We need the shaft of a stepper motor, 30,000 a year. Distances run from its output tip.

- Pulley: 5 mm h7 for 24 mm, with a flat 15 mm long and 0.5 mm deep. Belt pull 25 N at 7.5 mm, push 10 N, torque 0.5 N m.
- Ball bearings, 5 mm bore: 26.95 to 31.95 and 62.5 to 67.5 mm.
- Two toothed cores: 34.95 to 46.45 and 48 to 59.5 mm. Each has a D hole of 6 ±0.02 mm, its flat 2.65 ±0.032 mm from the axis. The flat sets the tooth position, so it may have no play.
- Between the cores: a brittle ring magnet, 1.5 mm thick, 7.1 mm bore, magnetised along the axis. It may not take pressing force.
- Loose spacers, 6.15 mm bore, fill the 3 mm between cores and bearings.
- Encoder hub: 5 mm bore, slid on from the rear up to the bearing, ending at 80.15 mm; M2.5 set screw at 76.35 mm.

The shaft must end before 85 mm.

The two cores are opposite poles, and a magnetic shaft would short them. Stainless steel 303 is nearly non-magnetic and turns well. Bending is mild: 25 N x 21.95 mm at the front bearing gives 45 MPa on 5 mm.

A collar 7 mm across and 1.55 mm long stands between the cores. Each core is pressed on from its own end and stops there, so the magnet is spared and keeps 0.05 mm for glue. The collar is as thick as the bar, which saves turning.

The seats are ground to 6.04 mm, with one flat through both at 2.69 ±0.005 mm. On the flat the cores are 0.003 to 0.077 mm tight, so it always clocks them. The seats run 2 mm past the cores, under the spacers, and taper over the last 1 mm as a lead-in.

The journals are 5.006 mm for a tight inner ring. The rear stub is 4.98 mm, so the hub slides, and has a 7.5 mm flat for its screw. Overall length is 82 mm.

The model, in build123d:

```python
"""Shaft. z = 0 is the tip. A core is pressed on from each end up to the collar, and one flat through both seats clocks and drives them.
The stub is ground under size for the encoder's hub, and has a flat for its set screw."""

from build123d import *

FRONT_CAP = 9
REAR_CAP = 11
SHEET, STATOR_SHEETS = 0.5, 56
STACK = STATOR_SHEETS * SHEET
STACK_END = FRONT_CAP + STACK
BODY = STACK_END + REAR_CAP
LEAD_IN = 0.3
CORE_SHEETS = 23
CORE = CORE_SHEETS * SHEET
MAGNET = 1.5
COLLAR_D, COLLAR = 7, MAGNET + 0.05  # both cores stop on it, and leave the magnet its glue line
ROTOR = 2 * CORE + COLLAR
ROTOR_SETBACK = 1.5  # the rear core ends this far short of the stator stack's rear end
ROTOR_END = STACK_END - ROTOR_SETBACK
ROTOR_START, ROTOR_MIDDLE = ROTOR_END - ROTOR, ROTOR_END - ROTOR / 2
CORE_BORE, CORE_FLAT = 6, 2.65  # a D hole; its flat is measured from the axis
CORE_SEAT_D, CORE_SEAT_FLAT = CORE_BORE + 0.04, CORE_FLAT + 0.04  # ground: a press fit on the round and on the flat
CORE_SEAT_PAST, CORE_SEAT_TAPER = 2, 1  # the seats run on under the spacers, and end in a lead-in
SHAFT_D, SHAFT_OUT = 5, 24  # NEMA 17 shaft
SHAFT_CHAMFER = 0.4
OUTPUT_D, JOURNAL_D = 4.994, 5.006  # h7 outside, m5 under the bearings
FLAT_LENGTH = 15
FLAT_DEPTH = 0.5
STUB, STUB_D, STUB_FLAT = 10, 4.98, 7.5
SHAFT = SHAFT_OUT + BODY + STUB
BEARING_W = 5
SPACER = 3
FRONT_BEARING_Y = ROTOR_START - SPACER - BEARING_W
REAR_BEARING_Y = ROTOR_END + SPACER
REAR_SHOULDER_Y = REAR_BEARING_Y + BEARING_W
JOURNAL_START, JOURNAL_END = SHAFT_OUT + FRONT_BEARING_Y - 0.5, SHAFT_OUT + REAR_SHOULDER_Y - 0.2


def ring_of(points):
    """The body that an (r, z) outline sweeps about z; a third number rounds that corner."""
    with BuildPart() as ring:
        with BuildSketch(Plane.XZ) as section:
            Polygon(*[p[:2] for p in points], align=None)
            for r, z, radius in (p for p in points if len(p) > 2):
                fillet(section.vertices().sort_by_distance((r, z, 0))[0], radius)
        revolve(axis=Axis.Z)
    return ring.part


def shaft_halves():
    """The ground (r, z) outlines from the tip to the collar, and from the collar to the stub's end."""
    out, r, seat, collar, stub = OUTPUT_D / 2, JOURNAL_D / 2, CORE_SEAT_D / 2, COLLAR_D / 2, STUB_D / 2
    middle, half = SHAFT_OUT + ROTOR_MIDDLE, ROTOR / 2 + CORE_SEAT_PAST
    from_collar = [(collar, COLLAR / 2), (seat, COLLAR / 2), (seat, half - CORE_SEAT_TAPER), (r, half)]
    return ([(out, SHAFT_CHAMFER), (out, JOURNAL_START - LEAD_IN), (r, JOURNAL_START), *[(x, middle - z) for x, z in reversed(from_collar)]],
            [*[(x, middle + z) for x, z in from_collar], (r, JOURNAL_END), (stub, JOURNAL_END + LEAD_IN), (stub, SHAFT - SHAFT_CHAMFER)])


(front, rear), c, seats = shaft_halves(), SHAFT_CHAMFER, ROTOR + 2 * CORE_SEAT_PAST
with BuildPart() as shaft:
    add(ring_of([(0, 0), (OUTPUT_D / 2 - c, 0), *front, *rear, (STUB_D / 2 - c, SHAFT), (0, SHAFT)]))
    for x, z, length in ((SHAFT_D / 2 - FLAT_DEPTH, 0, FLAT_LENGTH), (CORE_SEAT_FLAT, SHAFT_OUT + ROTOR_MIDDLE - seats / 2, seats), (SHAFT_D / 2 - FLAT_DEPTH, SHAFT - STUB_FLAT, STUB_FLAT)):
        with Locations((x, 0, z)):
            Box(1, COLLAR_D, length, align=(Align.MIN, Align.CENTER, Align.MIN), mode=Mode.SUBTRACT)

result = shaft.part
```
